Large welded box beams are hoisted into place by M16 eye bolts, rated at 700 kg each for a pull along the thread. The walls that the eye bolts screw into are thin. This part gives the thread enough depth from inside.

- Walls: 15 mm thick on a boom of about 750 kg, which hangs on two eye bolts; 10 mm on a ram of about 360 kg, which hangs on one
- Eye bolt: M16, 27 mm of thread
- It sits on the wall's inner face, centred on the thread, and is fitted before the box is closed
- The outer face must stay flat
- One piece for both beams, 60 a year

The eye bolt has 27 mm of thread, and the thinner wall offers 10. A boss 20 mm thick brings the depth to 30 mm there and 35 mm in the boom, so the whole thread engages in both.

It is a 50 mm square of S355, laser cut from plate. That leaves 17 mm of steel beside the thread at the narrowest, and four straight edges for a fillet weld. It lies inside, so the outer face stays flat.

The M16 thread is tapped after welding, through wall and boss in one pass. Threads cut apart would not run on from one into the other, and the bolt would jam at the joint. In a straight pull each eye bolt carries about 375 kg at most, roughly half of its rating. On a two-leg sling the boom's bolts are pulled aslant, and their rating falls to 500 kg at up to 45°. The legs must therefore stay within 30° of the vertical, where each pulls with 375 / cos 30° = 433 kg. The bolts are 1050 mm apart, so each leg must be at least 1.1 m long.

The model, in build123d:

```python
"""Lifting boss. Lengthens the thread of an eye bolt, under the boom's top or the ram's cap."""

from build123d import *

LIFT_THREAD = 16
LIFT_BOSS = (50, 50, 20)
UP = (Align.CENTER, Align.CENTER, Align.MIN)


def holes(points, d, z0, z1):
    with Locations(*[(x, y, z0) for x, y in points]):
        Cylinder(d / 2, z1 - z0, align=UP, mode=Mode.SUBTRACT)


def plate(length, width, thickness, radius=0):
    with BuildPart() as part:
        with BuildSketch():
            RectangleRounded(length, width, radius) if radius else Rectangle(length, width)
        extrude(amount=thickness)
    return part.part


with BuildPart() as boss:
    add(plate(*LIFT_BOSS))
    holes([(0, 0)], LIFT_THREAD, 0, LIFT_BOSS[2])

result = boss.part
```
